The whole load of an 80 kg crane passes through this link: from a swivel above the handle into the load cell below. The worst pull is 1.9 kN, when the hoist stalls.

Above is the swivel's sleeve, 34 mm outside, threaded M27 × 1.5. Its lower end face is the datum. An M4 set screw comes in radially 5.5 mm above the datum and must lock the joint at whatever angle it comes tight, without crushing a thread. The swivel's stem has a flat head 30.3 mm above the datum. When someone lifts the handle, the stem may drop by no more than 0.5 mm, or its thrust bearing comes apart.

Below is the load cell, with an M12 thread 21 mm deep and a pair of wedge-lock washers, 19.5 mm across and 2 mm thick, on its top face. Both joints are tightened with spanners. Make 100 a year.

Since a person stands by the load, I choose 42CrMo4 and keep the stress low. The weakest section is the 9.4 mm relief above the M12 thread: 1900 / 69.4 = 27 MPa.

The part is turned from bar. A collar 34 mm across and 8 mm thick sits between the two threads; the sleeve tightens on its upper face and the washers on its lower one. Two flats 30 mm apart take the spanner.

The M12 end is 20 mm long. The washers use 2 mm, so 18 mm enters the cell and 3 mm stays free at the bottom of its thread.

Above the collar, a relief 24.6 mm across and 10 mm long lies under the set screw at 5.5 mm. The screw bears on plain metal at any angle. Then follow 20 mm of M27 × 1.5. The end stands 30 mm above the datum, so the stem can drop only 0.3 mm and its bearing stays together.

CAD program (CadQuery, mm):

```python
"""Swivel plug. From its lock washer on the load cell"""

import cadquery as cq

CHAMFER = 0.5
RELIEF = 10
CELL_STUD = 20
SWIVEL_D = 34
SWIVEL_THREAD = 27
PLUG_COLLAR = 8
PLUG_THREAD = 30
SWIVEL_FLATS = 30
PLUG_RELIEF_D = SWIVEL_THREAD - 2.4

thread, r = SWIVEL_THREAD / 2, SWIVEL_D / 2

# The half section of a round piece about z: (radius, z)
section = [
    (0, -CELL_STUD),
    (6 - 1, -CELL_STUD),
    (6, -CELL_STUD + 1),
    (6, -3),
    (4.7, -3),
    (4.7, 0),
    (r - CHAMFER, 0),
    (r, CHAMFER),
    (r, PLUG_COLLAR),
    (PLUG_RELIEF_D / 2, PLUG_COLLAR),
    (PLUG_RELIEF_D / 2, PLUG_COLLAR + RELIEF),
    (thread, PLUG_COLLAR + RELIEF),
    (thread, PLUG_COLLAR + PLUG_THREAD - 1),
    (thread - 1, PLUG_COLLAR + PLUG_THREAD),
    (0, PLUG_COLLAR + PLUG_THREAD),
]

plug = (
    cq.Workplane("XZ")
    .polyline(section)
    .close()
    .revolve(360, (0, 0, 0), (0, 1, 0))
    .intersect(cq.Workplane("XY").box(40, SWIVEL_FLATS, 100))
)

result = plug
```
